This gear drives the output wheel of a small servo, so its small end carries the heaviest tooth load in the train. Both neighbours turn on one axis, 6.0 mm from its own. Millimetres, z=0 at its underside, where it stands on another turning gear.

- Axle: fixed steel pin Ø1.2.
- Driven by a 7-tooth pinion, module 0.375, 20°, shift 0.65, tip Ø3.68, z=−0.45 to 2.35; reduction 24:7.
- Drives a 22-tooth wheel, module 0.4, 20°, tip Ø9.66, z=2.45 to 7.15; reduction 22:7.
- Roof at z=7.3; end float 0.15.
- Round the upper part, the room's radius narrows to about 2.1 on the side away from the output.
- Stall torque 56.6 mN m; about 260 rpm.
- Greased, in damp air; 500,000 a year.

The pinion sees 56.6 / 1.32 = 43 N in a stall, so I use acetal, which holds its strength in damp air, and give the pinion the full height of the output wheel. It runs up to 7.15 mm and is 3.9 mm over the tips, which just suits the narrow room above. A shift of 0.55 module thickens its seven teeth. Nearly 0.5 mm remains between their roots and the 1.25 mm bore.

The 24-tooth wheel needs a 2.1 mm face. Solid, it would be a thick disc that shrinks unevenly in the mould. A ring-shaped recess in its top, between radii of 2.1 and 3.5 mm, leaves a web 1.2 mm thick and keeps the full face at the teeth.

Wheel and pinion are one injection moulding. The gate sits in a 0.3 mm dimple underneath, so its stub cannot rub on the gear below.

The model, in CadQuery:

```python
"""Gear C."""

import cadquery as cq
from math import acos, cos, pi, radians, sin, tan

BOTTOM_H, MIDDLE_H, COVER_H = 5.4, 11.0, 6.9
ROOF = 1.1
WELL = 0.8
DRAFT = 0.5
LIP_DRAFT = 8
COVE, LEAD_IN = 0.25, 0.15  # radius of the inner corners and chamfer of the bores
DECK_Z = BOTTOM_H + MIDDLE_H
FLOOR_Z = DECK_Z - WELL
RUN_PLAY = 0.05
TOWER_H = 4.0
COLLAR_H = 0.4  # collar and socket boss, under the tower's roof
TOWER_Z = DECK_Z + COVER_H + TOWER_H
COLLAR_Z = TOWER_Z - ROOF - COLLAR_H
GEAR_CENTRES = 6.0


class Stage:
    def __init__(self, module, pinion, wheel, angle, shift, pinion_d, wheel_d, centres):
        self.module, self.pinion, self.wheel = module, pinion, wheel
        self.angle, self.shift = angle, shift
        self.pinion_d, self.wheel_d, self.centres = pinion_d, wheel_d, centres


STAGE_3 = Stage(0.375, 7, 24, 20, 0.65, 3.68, 9.78, GEAR_CENTRES)
STAGE_4 = Stage(0.4, 7, 22, 20, 0.55, 3.9, 9.66, GEAR_CENTRES)
BACKLASH, ROOT_ROOM = 0.03, 0.06  # on exact centres; the running play adds to both
A_FACE, B_FACE, C_FACE = 0.8, 1.1, 2.1
WHEEL_GAP, END_FLOAT, B_FLOAT = 0.2, 0.15, 0.1
A_Z = FLOOR_Z + WHEEL_GAP
B_Z = A_Z + A_FACE + END_FLOAT + WHEEL_GAP
C_Z = B_Z + B_FACE + B_FLOAT + END_FLOAT + WHEEL_GAP
C_H = COLLAR_Z - END_FLOAT - C_Z
DISH_FROM, DISH_TO, DISH_SLOPE, C_WEB = 2.1, 3.5, 0.25, 1.2  # the recess that keeps gear C's web even
GATE_R, GATE_PIT_D, GATE_PIT_DEPTH = 3.0, 1.2, 0.3  # under each wheel: the gate's stub stays below the face
PIN_D = 1.2


def lean(height, draft=DRAFT):
    """How far a drafted wall moves over its height."""
    return height * tan(radians(draft))


def polar(radius, angle):
    return radius * cos(angle), radius * sin(angle)


def involute(angle):
    return tan(angle) - angle


def toothed(stage, teeth, shift, tip, root):
    """Outline of an involute gear whose flanks run smoothly into full round roots; one tooth is centred on +x."""
    pressure = radians(stage.angle)
    base = stage.module * teeth / 2 * cos(pressure)
    thickness = pi / 2 + 2 * shift * tan(pressure) - BACKLASH / stage.module / 2

    def half(radius):
        return thickness / teeth + involute(pressure) - involute(acos(base / radius))

    def bottom(radius):
        """Of the round that touches both flanks of a gap at this radius."""
        across = pi / teeth - half(radius)
        slope = acos(base / radius) + across
        return radius * (cos(across) - sin(across) * (1 - sin(slope)) / cos(slope))

    foot = base
    while bottom(foot) < root:
        foot += stage.module / 200
    radii = [foot + (tip - foot) * (k / 5) ** 1.5 for k in range(6)]
    outline = cq.Workplane("XY")
    for k in range(teeth):
        middle, gap, following = (2 * pi * (k + part) / teeth for part in (0, 0.5, 1))
        outline = (
            outline.spline([polar(r, middle - half(r)) for r in radii])
            .threePointArc(polar(tip, middle), polar(tip, middle + half(tip)))
            .spline([polar(r, middle + half(r)) for r in reversed(radii)])
            .threePointArc(polar(root, gap), polar(foot, following - half(foot)))
        )
    return outline.close()


def pinion_outline(stage):
    return toothed(stage, stage.pinion, stage.shift, stage.pinion_d / 2, stage.centres - stage.wheel_d / 2 - ROOT_ROOM)


def wheel_outline(stage):
    """The wheel takes the shift that the centres leave for it."""
    teeth, pressure = stage.pinion + stage.wheel, radians(stage.angle)
    working = acos(stage.module * teeth / 2 * cos(pressure) / stage.centres)
    shift = (involute(working) - involute(pressure)) * teeth / (2 * tan(pressure)) - stage.shift
    return toothed(stage, stage.wheel, shift, stage.wheel_d / 2, stage.centres - stage.pinion_d / 2 - ROOT_ROOM)


def lead_in(diameter, at, up=True, size=LEAD_IN):
    """The cone that chamfers the mouth of a hole; up: the mouth opens upward."""
    direction = cq.Vector(0, 0, -1 if up else 1)
    cone = cq.Solid.makeCone(diameter / 2 + size, diameter / 2 - size, 2 * size, cq.Vector(*at), direction)
    return cq.Workplane(obj=cone)


def gate_pit():
    """The dimple under a wheel in which its gate tears off."""
    floor = GATE_PIT_D / 2 - lean(GATE_PIT_DEPTH, LIP_DRAFT)
    return cq.Workplane(obj=cq.Solid.makeCone(GATE_PIT_D / 2, floor, GATE_PIT_DEPTH, cq.Vector(GATE_R, 0, 0)))


def compound_gear(driven, driving, face, height, axle):
    """A wheel with a pinion above it, free on its axle."""
    return (
        wheel_outline(driven)
        .extrude(face)
        .union(pinion_outline(driving).extrude(height))
        .cut(cq.Workplane("XY").circle((axle + RUN_PLAY) / 2).extrude(height))
        .cut(lead_in(axle + RUN_PLAY, (0, 0, 0), up=False))
        .cut(gate_pit())
    )


dish = (
    cq.Sketch()
    .polygon(
        [
            (DISH_FROM, C_FACE),
            (DISH_FROM + DISH_SLOPE, C_WEB),
            (DISH_TO - DISH_SLOPE, C_WEB),
            (DISH_TO, C_FACE),
            (DISH_FROM, C_FACE),
        ]
    )
    .vertices("<Y")
    .fillet(COVE)
    .reset()
)

gear = compound_gear(STAGE_3, STAGE_4, C_FACE, C_H, PIN_D).cut(
    cq.Workplane("XZ").placeSketch(dish).revolve(360, (0, 0, 0), (0, 1, 0))
)

result = gear
```
